12,000 motors a year need a rear end piece that holds the shaft's rear bearing, carries the encoder and lets the winding's connectors through. Taking the housing's rear end face as datum, its 80 mm bore and M3 threads at (±38, ±22.5) receive the piece; a 35 × 11 mm bearing reaches from 8.5 mm inside to 2.5 mm outside, loaded with 170 N radially, free to slide, and pushed forward by a spring 1.7 mm high; the encoder's mount needs M3 threads at (0, ±23), 10 mm outside, with an earth screw and a lead clip at radii 28 and 24 mm, 215° and 150°, at the same height. Angles run anticlockwise from the x axis, seen from the motor's front. Connectors of 17.5 × 7 mm and 6.6 × 6 mm pass at radii 28 and 27 mm, 15° and 330°, the larger in a 1.5 mm rubber lining, and a cover closes over a flat gasket of 76.6 mm bore with M3 screws at (±25, ±40.5) that pass through the piece into the housing, all at up to 115 °C.

Hub, posts and windows all draw along one axis, so this is a die casting in A380, turned at its fits. A 5.5 mm spigot, 0.03 mm under the housing's bore, centres it and carries an O-ring. The rim is 3.6 mm thick and the web 3.1 mm.

The bearing's seat is 35.03 mm, loose enough for the ring to slide. A groove at the bearing's middle takes an O-ring squeezed by 13%, which centres the ring and stops it creeping. The seat runs 1.7 mm past the bearing for the spring, and a boss on the back keeps 2.8 mm of floor there.

Four posts raise the M3 threads to their height, and the holes stay blind. The plate's own screws lie under the gasket, so they are countersunk flush. A 76.2 mm lip centres the gasket. The large window is off centre, so the plate goes on only one way round.

The part in build123d (millimetres):

```python
"""Bearing plate: z = 0 is the housing's rear end face, and +z runs into the housing."""

import math
from build123d import *

BODY_W = 89  # over the housing's flats
ARM_W = 57.2  # width of a flat, between the corner notches
NOTCH_R = 5
ARM_R = 2.5
DRAFT = 1  # on the rims of the castings
CORE_DRAFT = 3
CAST_FILLET = 1
LEAD_IN = 0.5
THREAD_PITCHES = {3: 0.5, 4: 0.7, 5: 0.8}
FLANGE_T = 10
BORE_D = 80  # the housing's bore, for the stator and the bearing plate
SPIGOT_PLAY = 0.03  # this spigot and the front flange's set the shaft square to the motor's mounting face
SPIGOT_L, SPIGOT_WALL = 5.5, 3.3
CORD = 1.5
GROOVE_DEPTH = 0.8 * CORD  # from the bore: it squeezes the cord by a fifth
GROOVE_W = 2
GROOVE_AT = 2  # from the spigot's root
HOUSING_L = 74.5
REAR_BEARING = (15, 35, 11, 21.4)  # 6202
REAR_BEARING_Z = -87  # its rear face, from the motor's mounting face
REAR_SEAT_D = REAR_BEARING[1] + 0.03  # the outer ring floats
CREEP_GROOVE_D = REAR_BEARING[1] + 2.6  # an O-ring, squeezed by 13%, centres that ring and keeps it from creeping
WAVE_H = 1.7
PLATE_T = 3.6
PLATE_WEB = 0.5  # the web lies so far behind the rim's face
REAR_HUB_D, REAR_HUB_L = 42, 9.5
BOSS_D, BOSS_H = 40, 3.4  # behind the bearing
SHAFT_HOLE_D = 20
LIP_D, LIP_IN_D, LIP_H = 76.2, 72.6, 2.2  # centres the gasket and leads the cover in
POST_D, POST_H = 7.5, 6.4
ENCODER_POST_R, EARTH_POST, LEAD_CLIP_POST = 23, (28, 215), (24, 150)  # radii, and degrees
POST_TAP = (6.6, 7.8)
GROMMET_WALL = 1.5
SENSOR_WINDOW_PLAY = 1
PLATE_SCREW_X, PLATE_SCREW_Y = 38, 22.5  # their heads lie inside the cover's sealing land
M3_HOLE_D = 3.4
M3_SINK_D = 6.9
COVER_SCREW_X, COVER_SCREW_Y = 25, 40.5
POWER_AT = (28, 15)
POWER_HEADER = (17.5, 7, 1.5)  # length, width, corners
SENSOR_AT = (27, 330)
SENSOR_HEADER = (6.6, 6, 2)
HOUSING_Z = -FLANGE_T
PLATE_Z = HOUSING_Z - HOUSING_L
CREEP_Z = REAR_BEARING_Z + REAR_BEARING[2] / 2
REAR_SEAT_Z = REAR_BEARING_Z - WAVE_H - PLATE_Z  # in the bearing plate


def polar(r, degrees):
    return r * math.cos(math.radians(degrees)), r * math.sin(math.radians(degrees))


def slope(degrees):
    return math.tan(math.radians(degrees))


def corners(x, y):
    return [(x, y), (-x, y), (-x, -y), (x, -y)]


def round_place(place, z=0):
    """A frame at a radius and an angle, with its x outward."""
    return Rot(0, 0, place[1]) * Pos(place[0], 0, z)


COVER_SCREWS = corners(COVER_SCREW_X, COVER_SCREW_Y)
PLATE_SCREWS = corners(PLATE_SCREW_X, PLATE_SCREW_Y)
POSTS = [(0, ENCODER_POST_R), (0, -ENCODER_POST_R), polar(*EARTH_POST), polar(*LEAD_CLIP_POST)]


def half_section(points, rounds=(), radius=0):
    """A closed outline of (r, z) points in the XZ plane, to revolve; the corners in rounds get the radius."""
    with BuildSketch(Plane.XZ) as sketch:
        with BuildLine():
            Polyline(*points, close=True)
        make_face()
        if rounds:
            fillet([v for v in sketch.vertices() if any(math.dist((v.X, v.Y), p) < 1e-6 for p in rounds)], radius)
    return sketch.sketch


def tapped_hole(d, tap_depth, drill_depth):
    """A blind thread down from z = 0, with the drill's 140 degree point."""
    r = (d - THREAD_PITCHES[d]) / 2
    with BuildPart() as hole:
        revolve(half_section([(0, 0), (d / 2, 0), (d / 2, -tap_depth), (r, -tap_depth), (r, -drill_depth), (0, -drill_depth - r * slope(20))]), Axis.Z)
    return hole.part


def body_section():
    """A square with its corners notched, so that a key reaches the mounting bolts."""
    with BuildSketch() as sketch:
        Rectangle(BODY_W, ARM_W)
        Rectangle(ARM_W, BODY_W)
        notches, edges = sketch.vertices().sort_by_distance((0, 0, 0))[:4], sketch.vertices().sort_by_distance((0, 0, 0))[4:]
        fillet(notches, NOTCH_R)
        fillet([v for v in sketch.vertices() if any(v.distance_to(e) < 1e-6 for e in edges)], ARM_R)
    return sketch.sketch


def spigot_outline(bore, root, way):
    """The outside of a spigot with its O-ring groove, from the root to the tip."""
    r, groove = (bore - SPIGOT_PLAY) / 2, bore / 2 - GROOVE_DEPTH
    steps = [(r, 0), (r, GROOVE_AT), (groove, GROOVE_AT), (groove, GROOVE_AT + GROOVE_W), (r, GROOVE_AT + GROOVE_W), (r, SPIGOT_L - LEAD_IN), (r - LEAD_IN, SPIGOT_L)]
    return [(x, root + way * z) for x, z in steps]


def plate_front():
    """The cored trough of the bearing plate, from the spigot's tip to the hub's."""
    lean, r = slope(CORE_DRAFT), BORE_D / 2 - SPIGOT_WALL
    return [(r, SPIGOT_L), (r - (SPIGOT_L + PLATE_WEB) * lean, -PLATE_WEB), (REAR_HUB_D / 2 + (REAR_HUB_L + PLATE_WEB) * lean, -PLATE_WEB), (REAR_HUB_D / 2, REAR_HUB_L)]


def plate_back():
    """The plate's back inside the lip, from the axis to the lip's tip."""
    lean = slope(2 * CORE_DRAFT)
    return [(0, -PLATE_T - BOSS_H), (BOSS_D / 2, -PLATE_T - BOSS_H), (BOSS_D / 2 + BOSS_H * lean, -PLATE_T), (LIP_IN_D / 2 - LIP_H * lean, -PLATE_T), (LIP_IN_D / 2, -PLATE_T - LIP_H)]


def plate_bores():
    """Bearing seat and shaft hole, from the front."""
    seat = REAR_SEAT_D / 2
    return [(seat + LEAD_IN, REAR_HUB_L), (seat, REAR_HUB_L - LEAD_IN), (seat, REAR_SEAT_Z), (SHAFT_HOLE_D / 2, REAR_SEAT_Z), (SHAFT_HOLE_D / 2, -PLATE_T - BOSS_H)]


def header_outline(header, grow=0):
    length, width, corner = header
    with BuildSketch() as sketch:
        RectangleRounded(width + 2 * grow, length + 2 * grow, corner + grow)
    return sketch.sketch


def plate_window(header, room):
    """A header's way, drafted from the plate's back at z = 0."""
    with BuildPart() as window:
        extrude(header_outline(header, room), amount=PLATE_T - PLATE_WEB, taper=2 * CORE_DRAFT)
    return window.part


def plate_windows():
    return [round_place(POWER_AT, -PLATE_T) * plate_window(POWER_HEADER, GROMMET_WALL), round_place(SENSOR_AT, -PLATE_T) * plate_window(SENSOR_HEADER, SENSOR_WINDOW_PLAY)]


lean, lip, windows = slope(CORE_DRAFT), -PLATE_T - LIP_H, plate_windows()
with BuildPart() as plate:
    extrude(body_section(), amount=-PLATE_T, taper=DRAFT)
    with BuildSketch():
        Circle(LIP_D / 2 - LEAD_IN)
    extrude(amount=-PLATE_T, mode=Mode.SUBTRACT)
    middle = [*plate_back(), (LIP_D / 2 - LEAD_IN, lip), (LIP_D / 2, lip + LEAD_IN), (LIP_D / 2, -PLATE_T / 2), (BORE_D / 2, -PLATE_T / 2), *spigot_outline(BORE_D, 0, 1), *plate_front(), (0, REAR_HUB_L)]
    revolve(half_section(middle, plate_back()[1:4] + plate_front()[1:3], CAST_FILLET), Axis.Z)  # lip, spigot, web and hub
    with Locations(*[(x, y, -PLATE_T + 1) for x, y in POSTS]):
        Cone(POST_D / 2, POST_D / 2 + (POST_H + 1) * lean, POST_H + 1, align=(Align.CENTER, Align.CENTER, Align.MAX))
    add(windows, mode=Mode.SUBTRACT)  # the power header passes only one way round, and so clocks the plate
    revolve(half_section([(0, REAR_HUB_L), *plate_bores(), (0, -PLATE_T - BOSS_H)]), Axis.Z, mode=Mode.SUBTRACT)
    with BuildSketch(Plane.XY.offset(CREEP_Z - PLATE_Z)):
        Circle(CREEP_GROOVE_D / 2)
    extrude(amount=GROOVE_W / 2, both=True, mode=Mode.SUBTRACT)
    m3 = tapped_hole(3, *POST_TAP)
    with Locations(*[Location((x, y, -PLATE_T - POST_H), (180, 0, 0)) for x, y in POSTS]):
        add(m3, mode=Mode.SUBTRACT)
    with Locations(*[Location((x, y, -PLATE_T), (180, 0, 0)) for x, y in PLATE_SCREWS]):
        CounterSinkHole(M3_HOLE_D / 2, M3_SINK_D / 2, PLATE_T, 90)
    with Locations(*COVER_SCREWS):
        Hole(M3_HOLE_D / 2, PLATE_T)

result = plate.part
```
